A robot's wrist housing has two flat sides, one of them with drive parts on it. Each side needs a cover against chips, coolant mist and fingers; one shape serves both.

Datum: the side face and the wrist axis; "back" is toward the forearm.

- Face outline: radius 61 about the axis and radius 54 about a point 135 mm back, joined by tangents.
- Two pulleys, about 33 mm across, on the axis and on that point, reach 23 mm out.
- A reducer flange, 107 mm across and 7 mm high, surrounds the axis.
- Threads: M4 at 66 mm back, ±48, and at 180 mm back, 0; M3 at 40.3 mm forward, ±40.3.
- A gasket lies under the rim, 1.2 mm thick when squeezed.
- No load but knocks. 120 a year.

At 120 a year a mould doesn't pay, so the cover is printed in ASA, which stands up to workshop use.

It follows the housing's outline 1 mm inside the edge and rises to 27 mm above the face. With a 3 mm shell that leaves 1 mm over the pulleys. The upper edge slopes in by 10 mm over the last 12. Printed with its crown on the bed, the wall leans out by only 40° and needs no support.

The three M4 screws sit in deep wells and bear 8 mm above the face, so standard 16 mm screws reach. The two M3 screws stand just outside the reducer's flange; their heads bear at 10 mm, above it. Inside, the bosses of these two are cut back to 108 mm diameter round the flange; the shell itself is 114 mm across there and clears it.

Two shallow rings and six spokes mark the crown, 0.75 mm deep.

The part in CadQuery (millimetres):

```python
"""Wrist cover. The wrist's axis is x, counted from the middle of the wrist: the side face lies on x = 57, and +y is back."""

import math
import cadquery as cq

CLEAR = {3: 3.4, 4: 4.5, 5: 5.5, 6: 6.6, 8: 9, 10: 11, 12: 13.5, 16: 17.5}  # ISO 273
COUNTERBORE = {3: 6.5, 4: 8, 5: 10, 6: 11, 8: 15, 10: 18, 12: 20, 16: 26}  # DIN 974

REDUCER_5_FLANGE_D, REDUCER_5_FLANGE = 107, 7
GASKET_GAP = 1.2
SHELL = 3
CHEEK_R = 61
ROOT_R = 54
WRIST_SIDE = 57
BELT_PITCH = 3
BELT_TEETH = 120
PULLEY_TEETH = 30
BELT_SPAN = (BELT_TEETH - PULLEY_TEETH) * BELT_PITCH / 2
WRIST_COVER_H, RING_R, RING_W, RING_DEPTH = 27, (20, 38), 3, 0.75
WRIST_COVER_TAPS = [(66, -48), (66, 48), (180, 0)]
WRIST_RIM_TAPS, WRIST_RIM_SEAT = (114 / 2, 135, 90, 2), 10  # beside reducer 5; their heads bear above its flange


def cheek(x, inset=0):
    """The wrist seen from the side: two rounds and their tangents."""
    lean = math.asin((CHEEK_R - ROOT_R) / BELT_SPAN)
    big, small = CHEEK_R - inset, ROOT_R - inset
    a, b = (big * math.sin(lean), big * math.cos(lean)), (BELT_SPAN + small * math.sin(lean), small * math.cos(lean))
    return (
        cq.Workplane("YZ", origin=(x, 0, 0))
        .moveTo(*a)
        .threePointArc((-big, 0), (a[0], -a[1]))
        .lineTo(b[0], -b[1])
        .threePointArc((BELT_SPAN + small, 0), b)
        .close()
        .val()
    )


def make_wrist_cover():
    x, top = WRIST_SIDE + GASKET_GAP, WRIST_SIDE + WRIST_COVER_H
    inside = cq.Workplane("YZ", origin=(x, 0, 0))
    outside = cq.Workplane("YZ", origin=(top, 0, 0))

    cover = cq.Workplane(obj=cq.Solid.makeLoft([cheek(x, 1), cheek(top - 12, 2), cheek(top, 12)], True))
    hollow = cq.Workplane(
        obj=cq.Solid.makeLoft([cheek(x, 1 + SHELL), cheek(top - 13, 2 + SHELL), cheek(top - SHELL, 11 + SHELL)], True)
    )
    hollow = (
        hollow
        .cut(inside.pushPoints(WRIST_COVER_TAPS).rect(14, 14).extrude(top - x))
        .cut(cq.Workplane("YZ", origin=(x, 0, 0)).polarArray(*WRIST_RIM_TAPS).circle(16 / 2).extrude(top - x))
        .union(
            cq.Workplane("YZ", origin=(x, 0, 0))
            .circle((REDUCER_5_FLANGE_D + 1) / 2)
            .extrude(WRIST_SIDE + REDUCER_5_FLANGE + 0.5 - x)
        )
    )
    cover = cover.cut(hollow)

    cover = (
        cover.copyWorkplane(outside)
        .pushPoints(WRIST_COVER_TAPS)
        .cboreHole(CLEAR[4], COUNTERBORE[4], WRIST_COVER_H - 8, WRIST_COVER_H)
    )
    cover = (
        cover.copyWorkplane(outside)
        .polarArray(*WRIST_RIM_TAPS)
        .cboreHole(CLEAR[3], 10, WRIST_COVER_H - WRIST_RIM_SEAT, WRIST_COVER_H)
    )

    for r in RING_R:
        cover = cover.copyWorkplane(outside).circle(r + RING_W / 2).circle(r - RING_W / 2).cutBlind(-RING_DEPTH)
    # the spokes run from ring to ring
    return (
        cover.copyWorkplane(outside)
        .polarArray(sum(RING_R) / 2, 30, 360, 6)
        .rect(RING_R[1] - RING_R[0], RING_W)
        .cutBlind(-RING_DEPTH)
    )


result = make_wrist_cover()
```
